Hold a 90 x 25 x 25 mm camera of 72 g between two fixed cheeks on a rover, so that it tilts by hand. It has two M3 threads in its back, 45 mm apart, and a USB-C socket in its right end, 11 mm ahead of the back. The cheeks' inner faces are 100 mm apart. The left one has a groove, open at the top, 10.6 wide and 3.3 deep, ending at the tilt axis. The right one is 5 mm thick, with a hole for an M3 pivot screw on the axis, a curved slot for an M3 clamp screw at 11 mm radius, and another, 13 wide at 14 mm radius, through which the camera's plug passes. Angle marks on its inner face begin 24.5 mm from the axis. The camera's back should lie 2 mm ahead of the axis. We make one a year, for outdoor use.

The camera weighs little and only one is needed, so this is a single ASA print. A 5 mm back plate takes the two camera screws, and an end plate at each side fills the space to the cheeks. The whole is 99.4 mm wide without its pin, which leaves 0.6 mm to drop it in. The clamp screw pulls the right end flat against its cheek.

On the left a pin 10 mm across and 3 long lies in the groove. On the right two holes take M3 inserts, on the axis and 11 mm behind it, since threads in plastic would wear with repeated clamping.

The end plates stop 7 mm ahead of the axis and leave the socket free. Each rises to a rounded point about 23 mm above the axis, just short of the angle marks. It is printed standing on its right end, so the insert holes and the pin come out round. The left end plate then reaches up to 14 mm beyond the back plate and needs support under it.

CAD program (CadQuery, mm):

```python
"""Camera cradle."""

import cadquery as cq

BOTH = (-1, 1)
CLEARANCE = {2: 2.4, 2.5: 2.9, 3: 3.4, 4: 4.5, 5: 5.5}  # ISO 273 medium
INSERT_D = 4
GAP = 0.3  # between cut, bent or printed pieces
YOKE_IN = 50
CAMERA = (90, 25, 25)
CAMERA_BACK = -2
CAMERA_SCREW = 22.5
CRADLE_R = 17
CRADLE_T = 5
TRUNNION = (10, 3)
CLAMP_R = 11

inner, near = CAMERA[0] / 2 + GAP, YOKE_IN - 2 * GAP
cradle = cq.Workplane("XY").box(2 * inner, CRADLE_T, CAMERA[2]).translate((0, CAMERA_BACK + CRADLE_T / 2, 0))

for start, end in ((-YOKE_IN, -inner), (inner, near)):  # each end rises to a pointer
    pointer = [(-7, -CAMERA[2] / 2), (CRADLE_R, -CAMERA[2] / 2), (CRADLE_R, 6, 4), (0, CRADLE_R + 7, 1), (-7, CAMERA[2] / 2, 4)]
    plate = cq.Workplane("YZ", origin=(start, 0, 0)).polyline([p[:2] for p in pointer]).close().extrude(end - start)
    for y, z, radius in (p for p in pointer if len(p) == 3):
        corner = cq.selectors.NearestToPointSelector(((start + end) / 2, y, z))
        plate = plate.edges("|X").edges(corner).fillet(radius)
    cradle = cradle.union(plate)

trunnion = cq.Workplane("YZ", origin=(near, 0, 0)).circle(TRUNNION[0] / 2).extrude(TRUNNION[1])
camera_screws = (
    cq.Workplane("XZ", origin=(0, CAMERA_BACK + CRADLE_T, 0))
    .pushPoints([(s * CAMERA_SCREW, 0) for s in BOTH])
    .circle(CLEARANCE[3] / 2)
    .extrude(CRADLE_T)
)
inserts = (
    cq.Workplane("YZ", origin=(-YOKE_IN, 0, 0))
    .pushPoints([(y, 0) for y in (0, CLAMP_R)])
    .circle(INSERT_D / 2)
    .extrude(YOKE_IN - inner)
)

result = cradle.union(trunnion).cut(camera_screws).cut(inserts)
```
